The lowest bar of a school vibraphone sounds C4, 262.8 Hz, with its first overtone two octaves higher. It hangs on two runs of 4 mm cord, 4.75 mm below the playing face, that cross its centre line 168 mm apart. Toward the low-note side both runs drift away from the bar's inner end, the inner run by 2.2° and the outer by 8.4° from square. Rubber sleeves leave 33 mm between them for its width. Inward it may reach 63 mm past the inner cord; there, from 51 mm on, a muting felt rises to 7.5 mm below the playing face and must be squeezed. Mallets strike it daily, and the whole instrument has to stay light. One per instrument, 400 a year.

The cord must pass where the bar stands still. In a bar thinned at the middle that is about 21% of the length from each end, so the length is 168/0.58 = 290 mm. It then reaches 61 mm past the inner cord, inside the limit.

I use 6061-T6 aluminium, which is light and rings long. The section is 32 × 10 mm: 0.5 mm of play on each side, and 2.5 mm of overlap with the felt. The bar rises 1 mm of this on its cords, and the other 1.5 mm squeezes the felt. A plain bar of that size would sound at 52/0.29² = 618 Hz, far too high. An arch under the middle, 168 mm long and leaving 4.22 mm, brings it down to C4, and its length and depth together put the overtone two octaves up.

The cord holes are 4.5 mm and drilled at 2.2° and 8.4°, so that the cord runs straight through. The top edges have a 0.8 mm bevel for the mallets.

The bar is sawn from flat stock, milled, drilled and anodised. The mill leaves 0.05 mm in the arch, and a tuner sands it down to pitch.

The part in CadQuery (millimetres):

```python
"""Bar C4. The playing face is z = 0 and the bar's middle y = 0; its inner end is at -y, and the low-note side at +x."""

from math import atan, tan
import cadquery as cq

KEY = (0, 0.5, 1, 1.5, 2, 3, 3.5, 4, 4.5, 5, 5.5, 6)  # place in the octave, in pitches
BAR_W = 32
BAR_T = 10
BAR_BEVEL = 0.8
PITCH = 43
LOW_X = 457
LOW_L = 290
SHORTER = 8
NODE = 0.21
CORD_HOLE = 4.5
INNER, MIDDLE, OUTER = NODE, 0.5, 1 - NODE
NATURAL, ACCIDENTAL = 1, -1  # the way along y in which the outer ends of a row's bars point
ARCH = [  # span and least thickness: each bar is at its pitch, and up to D6 its first overtone lies two octaves above
    (168, 4.22), (161, 4.31), (153, 4.40), (146, 4.50), (138, 4.58), (134, 4.58), (127, 4.66), (120, 4.74), (114, 4.83), (107, 4.90), (100, 4.97), (93, 5.03),
    (92, 5.01), (85, 5.06), (79, 5.11), (72, 5.14), (65, 5.15), (67, 5.15), (61, 5.16), (54, 5.14), (47, 5.09), (40, 5.01), (32, 4.86), (23, 4.61),
    (35, 4.98), (30, 4.90), (24, 4.76), (40, 5.47), (40, 5.57), (40, 5.37), (40, 5.44), (40, 5.51), (40, 5.57), (40, 5.62), (40, 5.66), (40, 5.69), (40, 5.36)]


def note_x(n):
    return LOW_X - PITCH * (7 * (n // 12) + KEY[n % 12])


def row_of(n):
    return ACCIDENTAL if KEY[n % 12] % 1 else NATURAL


def bar_length(x):
    return LOW_L - SHORTER * (LOW_X - x) / PITCH


def slant(row, line):
    return row * atan(line * SHORTER / PITCH)


def drill(body, holes):
    """Each hole is (mouth, way in, diameter, depth)."""
    for at, way, d, depth in holes:
        plane = cq.Plane(origin=at, xDir=(0, 0, 1), normal=way)
        body = body.cut(cq.Workplane(plane).workplane(offset=-2).circle(d / 2).extrude(depth + 2))
    return body


def bar_holes(n):
    row, length = row_of(n), bar_length(note_x(n))
    ways = {line: cq.Vector(1, tan(slant(row, line)), 0) for line in (INNER, OUTER)}
    return [(cq.Vector(0, row * (line - MIDDLE) * length, -BAR_T / 2) - way * (BAR_W / 2), way.normalized(), CORD_HOLE, BAR_W + 3) for line, way in ways.items()]


n = 0

span, least = ARCH[n]
bar = (
    cq.Workplane("XY", origin=(0, 0, -BAR_T))
    .box(BAR_W, bar_length(note_x(n)), BAR_T, centered=(True, True, False))
    .faces(">Z").edges().chamfer(BAR_BEVEL)
)
arch = (
    cq.Workplane("YZ")
    .moveTo(-span / 2, -BAR_T)
    .threePointArc((0, -least), (span / 2, -BAR_T))
    .close()
    .extrude(BAR_W, both=True)
)
bar = drill(bar.cut(arch), bar_holes(n))

result = bar
```
